A 195 kg battery rolls out sideways through an opening in a driverless stacker's 8 mm side plate, and this part closes the opening flush. From the opening's lower front corner, the opening is 222 mm wide and 665 high, with an R30 corner at the top rear; a steel bar 20 thick and 48 high stands behind its foot from 10 mm rearward, and a tongue welded to the part's inside will catch 12 mm behind the plate above. The part also takes an M8 screw of a guard rail at (42, 136) and, welded inside at (110, 110), the stop on which the battery leans with up to 1 kN; one person must be able to lift it off, and 200 are needed a year for dry indoor use.

The part has to fill a hole in an 8 mm plate, so I cut it from 8 mm S355 by laser. It is 221 x 664.5 mm, which leaves 0.5 at the front, rear and top for paint and weld scatter, and it repeats the R30 corner.

The tongue holds the top, so screws are needed only at the foot. Three M8 screws pass through 9 mm holes 24 mm over the lower edge and pull the plate onto the bar.

The battery's 1 kN acts 86 mm above these screws. Over the 641 mm up to the tongue this bends the plate with 74 N·m, or 32 MPa. The guard rail's screw gets an M8 thread straight in the plate, 8 mm long, so no loose nut is lost inside. At 10 kg with tongue and stop, the hatch can be lifted off by one person.

The part in CadQuery (millimetres):

```python
"""Battery hatch. Lies flush in the left side; it is screwed at its foot, and the tongue that is welded on later tucks behind the side plate.
y counts rearward and z upward; the opening's lower front corner is at y = 18, z = 30."""

import cadquery as cq

CLEAR = {3: 3.4, 4: 4.5, 5: 5.5, 6: 6.6, 8: 9, 10: 11, 12: 13.5, 16: 17.5}  # ISO 273 clearance holes
LOW = 30  # ground clearance of the plates
SIDE_T = 8
REAR_T = 15
BULK_Y = 18  # front edge of the opening
MAST_FACE = 255  # back of the 15 mm wall that starts at the opening's rear edge
REAR_Y = MAST_FACE - REAR_T
RAIL_Z = 166
RAIL_SCREW_YS = (60, 350)
HATCH_TOP = 695
HATCH_GAP = 0.5
HATCH_R = 30
HATCH_SCREWS = [(y, 54) for y in (55, 134, 213)]


def holes(d, places):
    """Cutters through the hatch's thickness at places (y, z)."""
    return cq.Workplane("YZ").pushPoints(places).circle(d / 2).extrude(SIDE_T, both=True)


front, back, top = BULK_Y + HATCH_GAP, REAR_Y - HATCH_GAP, HATCH_TOP - HATCH_GAP
result = (
    cq.Workplane("YZ")
    .polyline([(front, LOW), (back, LOW), (back, top), (front, top)])
    .close()
    .extrude(SIDE_T / 2, both=True)
    .edges("|X")
    .edges(">Y and >Z")
    .fillet(HATCH_R)
    .cut(holes(CLEAR[8], HATCH_SCREWS))
    .cut(holes(8, [(RAIL_SCREW_YS[0], RAIL_Z)]))
)
```
